Two network cables lie side by side on an earthed steel shelf, each with its braided screen folded back over the jacket. Design a clamp between them that presses both screens on the shelf, 2 N or more each. The installer snaps a cable in by hand, and changing one must not release the other. The braid must not be cut.

From the clamp's centre, with z 0 at the shelf's top: the cables run along y at x ±8, and the screens are 6 to 8.2 mm across. An M3 tapped hole is at the centre, for a pan-head screw 5.6 across. The next clamps are at x ±32 and hold the cables at x ±24. Along y there is room from −7.9 to +6.4. A cover lies at z 16.3. Indoors; 100,000 a year.

Each cable gets its own spring wing, so one can be changed alone, and the screw is tightened once at the factory.

The range of 2.2 mm in screen size asks for a soft spring with a lot of travel: stainless 301 strip, 0.2 thick and 12 wide, formed on a multi-slide machine. From the screwed base a post rises beside the cable to about z 11.6, and the wing slopes outward and down over it. The base is flat just far enough for the screw head.

The wing's end turns back under itself. The braid meets a round nose on the way in, then a tongue that trails inward, never the strip's cut end. But the strip's long edges cross the cable at y ±6 and slide over the braid as it snaps in. Square, they could cut it, so the strip is ordered with both edges rounded, to a radius of 0.09, almost half its thickness, and free of burrs. At rest the tongue's lowest point is at z 4.8, so a 6 mm screen lifts it 1.2 and one of 8.2 lifts it 3.4.

I estimate 2 to 11 N on the screen. Snapping in the largest brings the strip near its elastic limit, so that size must be tested first.

The part in FreeCAD (millimetres):

```python
"""Screen clamp."""

import math

import FreeCAD as App
import Part
from FreeCAD import Vector

CLAMP_T = 0.2
CLAMP_W = 12
CLAMP_R = 0.8
CLAMP_HOLE = 3.2
CLAMP_EDGE_R = 0.09  # the braid slides over the strip's long edges; just under half its thickness
CLAMP_POST, TONGUE_R = 3.8, 2.5
CLAMP_WING = [(CLAMP_POST, CLAMP_T / 2), (3, 12.2), (12.3, 7.2), (9.4, 3.9), (6.7, 6.1)]  # middle line
WING_RADII = [CLAMP_R] * 3 + [TONGUE_R]


def bent(points, radii, t):
    """Section of a strip of thickness t along a middle line, with these inner radii."""
    points = [Vector(x, 0, z) for x, z in points]

    # ends of the straight runs, where the bends begin and finish
    ends = [points[0]]
    centres = []
    for before, corner, after, r in zip(points, points[1:], points[2:], radii):
        back, ahead = (before - corner).normalize(), (after - corner).normalize()
        half = back.getAngle(ahead) / 2
        reach = (r + t / 2) / math.tan(half)
        ends += [corner + back * reach, corner + ahead * reach]
        centres.append(corner + (back + ahead).normalize() * ((r + t / 2) / math.sin(half)))
    ends.append(points[-1])

    # both sides of each straight run
    right, left = [], []
    for start, end in zip(ends[::2], ends[1::2]):
        across = (end - start).normalize().cross(Vector(0, -t / 2, 0))
        right.append((start + across, end + across))
        left.append((end - across, start - across))
    left.reverse()

    section = []
    for side, other, bends in ((right, left, centres), (left, right, centres[::-1])):
        section.append(Part.LineSegment(*side[0]))
        for (_, last), (start, end), centre in zip(side, side[1:], bends):
            outward = ((last + start) * 0.5 - centre).normalize()
            middle = centre + outward * (last - centre).Length
            section += [Part.Arc(last, middle, start), Part.LineSegment(start, end)]
        section.append(Part.LineSegment(side[-1][1], other[0][0]))
    return Part.Face(Part.Wire([curve.toShape() for curve in section]))


def mirrored(corners):
    """Corners reflected in x = 0, in the opposite order."""
    return [(-x, *rest) for x, *rest in corners[::-1]]


section = bent(mirrored(CLAMP_WING) + CLAMP_WING, WING_RADII[::-1] + WING_RADII, CLAMP_T)
section.translate(Vector(0, -CLAMP_W / 2, 0))
clamp = section.extrude(Vector(0, CLAMP_W, 0))
hole = Part.makeCylinder(CLAMP_HOLE / 2, 2 * CLAMP_T, Vector(0, 0, -CLAMP_T / 2))
clamp = clamp.cut(hole)

# from the base, each rounding follows the bends to both ends of the strip
base_edges = [
    edge for edge in clamp.Edges
    if isinstance(edge.Curve, Part.Line) and abs(edge.Curve.Direction.x) > 1 - 1e-6
]
result = clamp.makeFillet(CLAMP_EDGE_R, base_edges)
Part.show(result)
```
